In a 600 V outdoor meter socket, this insulator carries one leg's two meter contacts above an earthed steel bridge. The datum is midway between the contacts, on the bridge's face.

- Contacts sit 35.7 mm above and below. Flat bars under them have their backs 31.3 mm off the bridge.
- M6 bolts from behind clamp each joint through a steel bush 11 mm across and 4.2 mm long, with a 14 mm flange. Bolt heads end 13.2 mm behind the bars.
- The lower bar belongs to a cable lug 30 mm wide, centred 31 mm from the contact, 45 degrees down and right. Its base is 15.3 mm off the bridge. Its screw is tightened to 28 N m.
- The bridge has M5 threads 16.5 mm above and below.
- The middle must have room for a fifth contact, which some meters need.
- Two 3 mm wire feet, 24.5 mm above and below, must be clamped to the bridge.
- Meter forces reach 225 N. The bars run warm.
- Keep 8 mm of air to earth.
- 60,000 a year.

The block must stay stiff beside warm bars, so it is compression-moulded in BMC, a thermoset. It has 1 degree of draft and is cored from both sides.

Each bolt passes a web 4.0 mm thick. The bush is 4.2 mm long, so the bolt clamps metal and never squeezes the moulding. Pockets behind the webs leave 18 mm of air between the live bolt heads and the bridge.

A wing at 45 degrees cradles the lug with 0.3 mm of play a side. If the cradle takes the whole 28 N m over its 30 mm length, each wall sees 28 / 0.03 = 0.93 kN, so the outer wall is about 9.5 mm thick. Two pockets under the wing thin its floor.

The M5 screws are earthed. Their heads sit about 22 mm below the raised middle's top, away from the live bars. The wire grooves are 2.7 mm deep, so these screws press the 3 mm wire onto the bridge. The middle also has a square pocket with ribs and a keyway for a fifth contact.

CAD program (CadQuery, mm):

```python
"""Right block. Its slanted wing cradles the load lug against the wire screw's torque.

y points up the wall and z away from the bridge; z = 0 is the block's underside, 0.3 off the bridge's face.
"""

from math import radians, tan
import cadquery as cq

PLAY = 0.3  # between pieces that slide or drop into each other
M5_CLEAR = 5.5
JAW_X, JAW_Y = 36.5, 35.7  # ANSI C12.7, Form 2S: upright blades 19 x 2.4 that reach 35 behind the meter's flange
SPLAY = 45  # of the load lugs
BLOCK_W, BLOCK_END = 22, 14.5
KEYWAY, BLOCK_RIB = (4.5, 1.5), (1.6, 1.5)
PAD_H, BLOCK_H, DRAFT = 31, 40, 1
BLOCK_SCREW_Y, BLOCK_BORE, FIFTH_JAW_POCKET = 16.5, 11, 10.5
BLOCK_SEAT, BLOCK_FLOOR, JAW_POCKET = 13, 5.5, 15.5
CRADLE_FLOOR, CRADLE_H, CRADLE_WALL = 14.5, 24, 10  # behind the load lug
WING_CORE, WING_CORE_H, WING_CORE_X = (12, 18), 8, (22, 39)
WEB = 4
BUSH_HOLE = 11.2
BAIL_D = 3
BAIL_BEND = 6
GROOVE_H, GROOVE_DRAFT = 2.7, 4  # shallower than the wire: the block's screws clamp the feet on the earthed bridge
BAIL_FOOT = [(30.5, 15), (30.5, 24.5), (62, 24.5), (71, 14.5)]
JAW_L = 20
GUIDE_T = 1.5
GUIDE_X = JAW_L / 2 + PLAY + GUIDE_T / 2
LUG_W = 30
LUG_L = 31
TANG_REACH = 31


def on_wing(part):
    """Swing a part drawn along x into the wing's place."""
    return part.rotate((0, 0, 0), (0, 0, 1), -SPLAY).translate((0, -JAW_Y, 0))


def cored(places, d, height):
    """Moulded holes that widen upward."""
    return cq.Workplane("XY").pushPoints(places).circle(d / 2).extrude(height, taper=-DRAFT)


def bail_grooves():
    """The room for a bail's hooked feet under a block."""
    (x, y), (_, y_bar), (x_end, _) = [(x - JAW_X, y) for x, y in BAIL_FOOT[:3]]
    half = BAIL_D / 2 + PLAY
    bend_x, bend_y = x + BAIL_BEND, y_bar - BAIL_BEND
    return (
        cq.Workplane("XY")
        .moveTo(x + half, y - 1)
        .lineTo(x + half, bend_y)
        .tangentArcPoint((bend_x, y_bar - half), relative=False)
        .lineTo(x_end, y_bar - half)
        .lineTo(x_end, y_bar + half)
        .lineTo(bend_x, y_bar + half)
        .tangentArcPoint((x - half, bend_y), relative=False)
        .lineTo(x - half, y - 1)
        .close()
        .extrude(GROOVE_H, taper=GROOVE_DRAFT)
        .mirror("XZ", union=True)
    )


step = JAW_Y - GUIDE_X - GUIDE_T / 2 - PLAY
cradle_w = LUG_W + 2 * PLAY
cradle_top_w = cradle_w + 2 * PAD_H * tan(radians(DRAFT))
top_w = BLOCK_W - 2 * PAD_H * tan(radians(DRAFT))
top = cq.Workplane("YX", origin=(0, 0, BLOCK_H))  # looks down into the block, x along the block

wing_l = TANG_REACH + cradle_w / 2 + CRADLE_WALL
wing = (
    cq.Workplane("XY")
    .polyline([(0, -LUG_W / 2), (wing_l, -LUG_W / 2), (wing_l, LUG_W / 2), (-5, LUG_W / 2)])  # root stays inside the block
    .close()
    .extrude(PAD_H, taper=DRAFT)
)

slot = (
    cq.Sketch()
    .polygon([
        (-cradle_w / 2, 0),
        (cradle_w / 2, 0),
        (cradle_top_w / 2, PAD_H),
        (-cradle_top_w / 2, PAD_H),
        (-cradle_w / 2, 0),
    ])
    .vertices("<Y")
    .fillet(2.5)
)
cradle = (
    cq.Workplane("XZ", origin=(TANG_REACH, 0, CRADLE_FLOOR))
    .placeSketch(slot)
    .extrude(LUG_L / 2, both=True)
)
lug_room = cq.Workplane("XY", origin=(TANG_REACH, 0, CRADLE_H)).box(
    LUG_W, LUG_L, PAD_H, centered=(False, True, False)
)

block = (
    cq.Workplane("XY")
    .rect(BLOCK_W, 2 * (JAW_Y + BLOCK_END))
    .extrude(PAD_H, taper=DRAFT)
    .union(on_wing(wing))
    .cut(on_wing(cradle))
    .cut(on_wing(lug_room))
)
block = block.union(
    cq.Workplane("XY", origin=(0, 0, PAD_H)).rect(top_w, 2 * step).extrude(BLOCK_H - PAD_H, taper=DRAFT)
)
block = block.cut(
    top.pushPoints([(-BLOCK_SCREW_Y, 0), (BLOCK_SCREW_Y, 0)])
    .circle(BLOCK_BORE / 2)
    .extrude(BLOCK_H - BLOCK_SEAT, taper=DRAFT)
)

# pocket, ribs and keyway for a fifth jaw
block = block.cut(top.rect(FIFTH_JAW_POCKET, FIFTH_JAW_POCKET).extrude(BLOCK_H - BLOCK_FLOOR, taper=DRAFT))
block = block.cut(top.box(KEYWAY[0], BLOCK_W, KEYWAY[1], centered=(True, True, False)))
block = block.union(
    cq.Workplane("XY", origin=(0, 0, BLOCK_H))
    .pushPoints([(0, -BLOCK_SCREW_Y / 2), (0, BLOCK_SCREW_Y / 2)])
    .box(top_w - 1, *BLOCK_RIB, centered=(True, True, False))
)

block = block.cut(
    cq.Workplane("XY")
    .pushPoints([(0, -JAW_Y), (0, JAW_Y)])
    .circle(JAW_POCKET / 2)
    .extrude(PAD_H - WEB, taper=DRAFT)
)
wing_cores = (
    cq.Sketch()
    .push([(x, 0) for x in WING_CORE_X])
    .rect(*WING_CORE)
    .reset()
    .vertices()
    .fillet(3)
)
block = block.cut(on_wing(cq.Workplane("XY").placeSketch(wing_cores).extrude(WING_CORE_H, taper=DRAFT)))
block = block.cut(cored([(0, s * BLOCK_SCREW_Y) for s in (-1, 1)], M5_CLEAR, BLOCK_SEAT))
block = block.cut(cored([(0, s * JAW_Y, PAD_H - WEB) for s in (-1, 1)], BUSH_HOLE, WEB))
block = block.cut(bail_grooves())

result = block
```
